On the front of a driverless carrier, a sliding bumper moves back 10 mm when it touches something. You are to design its upper face, the part that takes the touch, for 200 carriers a year.

The carrier's front is a shallow V that falls back 7° on each side of the middle. A carrier bar, 340 mm long, backs the face from 59.3 to 84.7 mm above the floor; its front follows the V, 1 mm proud of the body's skin. The skin's opening reaches 116 mm above the floor at the middle, and its top falls 5° outward. Its sides are 217 mm from the middle at floor level, measured along the skin, and lean inward by 13°. A separate lower lip ends along a line that rises from 65 mm at the sides to 72 mm at the middle. The worst blow is 300 N, straight back, anywhere on the face.

The face must pass into the skin's opening without catching. It moves straight back while each half of the V is turned by 7°, so 10 mm of travel shifts it 1.2 mm sideways against the opening. I leave a 3 mm gap all round.

The bar is one strip of 3.04 mm aluminium, laser cut flat and rolled at the nose to 34 mm outside radius. Its front then stands 4 mm proud of the skin. The top edge is 113 mm up at the middle and follows the opening down; the upper corners have a 16 mm radius. The lower edge follows the lip with a 0.5 mm seam.

There are no holes, because the bar is bonded to the bar behind it. At its lower corners it overhangs that support by 28 mm. A 300 N blow there gives 300 x 28 / 50 mm³ = 168 MPa, close under the sheet's yield of 193. Thinner sheet would bend.

The model, in OpenSCAD:

```openscad
// Bumper bar.

$fn = 96;

THICK = 3.04;
HALF_W = 280;
CORNER_R = 40;
CORNER_Y = -314;
VEE = 7;
NOSE = CORNER_Y - CORNER_R / cos(VEE) - (HALF_W - CORNER_R) * tan(VEE);
SEAM = 0.5;
TRIM_Z0 = 44;
TRIM_Z1 = 65;
BUMPER_U = 204;
BUMPER_SLANT = 13;
BUMPER_Z1 = 113;
BUMPER_CROWN = 5;
BUMPER_LIFT = 7;
BUMPER_R = 16;
BUMPER_FLAT = 14;
BUMPER_PROUD = 4;
BUMPER_NOSE_R = 30;
eps = 0.1;

// Points on an arc from angle a0 to a1.
function arc(centre, r, a0, a1, steps = $fn / 4) =
    [for (i = [0:steps]) let (a = a0 + (a1 - a0) * i / steps) centre + r * [cos(a), sin(a)]];

// The front face at x, so far inside the skin.
function nose_y(x, inset = 0) = NOSE + abs(x) * tan(VEE) + inset / cos(VEE);

// A slab on each face of the V, drawn with x outward from the nose and y up.
module facets() {
    for (side = [0, 1])
        mirror([side, 0, 0])
            translate([0, NOSE, 0])
                rotate([90, 0, VEE])
                    translate([0, 0, -10])
                        linear_extrude(20)
                            children();
}

// The skin's section across the front, with its rounded nose.
module wall(t = THICK, inset = 0, nose_r = BUMPER_NOSE_R) {
    centre = [0, NOSE + nose_r / cos(VEE)];
    back = inset + t;
    polygon(concat(
        [[-HALF_W, nose_y(HALF_W, inset)]],
        arc(centre, nose_r - inset, -90 - VEE, -90 + VEE),
        [[HALF_W, nose_y(HALF_W, inset)], [HALF_W, nose_y(HALF_W, back)]],
        arc(centre, nose_r - back, -90 + VEE, -90 - VEE),
        [[-HALF_W, nose_y(HALF_W, back)]]
    ));
}

// One half of the bumper, seen square to its face of the V.
module bumper_half() {
    lean = tan(BUMPER_SLANT);
    fall = tan(BUMPER_CROWN);
    foot = BUMPER_U + TRIM_Z0 * lean;
    top = BUMPER_Z1;
    knee_z = (top - (foot - BUMPER_FLAT) * fall) / (1 - lean * fall);
    knee = [foot - knee_z * lean, knee_z];

    // The knee's fillet runs between the normals of the two edges.
    a0 = BUMPER_SLANT;
    a1 = 90 - BUMPER_CROWN;
    mid = (a0 + a1) / 2;
    centre = knee - BUMPER_R / cos((a1 - a0) / 2) * [cos(mid), sin(mid)];

    polygon(concat(
        [[-2, 0], [foot, 0]],
        arc(centre, BUMPER_R, a0, a1),
        [[BUMPER_FLAT, top], [-2, top]]
    ));
}

// All that lies under a line which starts at z at the bumper's end and rises to the nose.
module chevron(z) {
    polygon([
        [-2, -eps], [BUMPER_U + 20, -eps], [BUMPER_U + 20, z], [BUMPER_U + 1, z],
        [BUMPER_FLAT, z + BUMPER_LIFT], [-2, z + BUMPER_LIFT]
    ]);
}

z0 = TRIM_Z1 + SEAM / 2;

difference() {
    intersection() {
        linear_extrude(BUMPER_Z1 + 1)
            wall(THICK, -BUMPER_PROUD, BUMPER_NOSE_R);
        facets() bumper_half();
    }
    facets() chevron(z0);
}
```
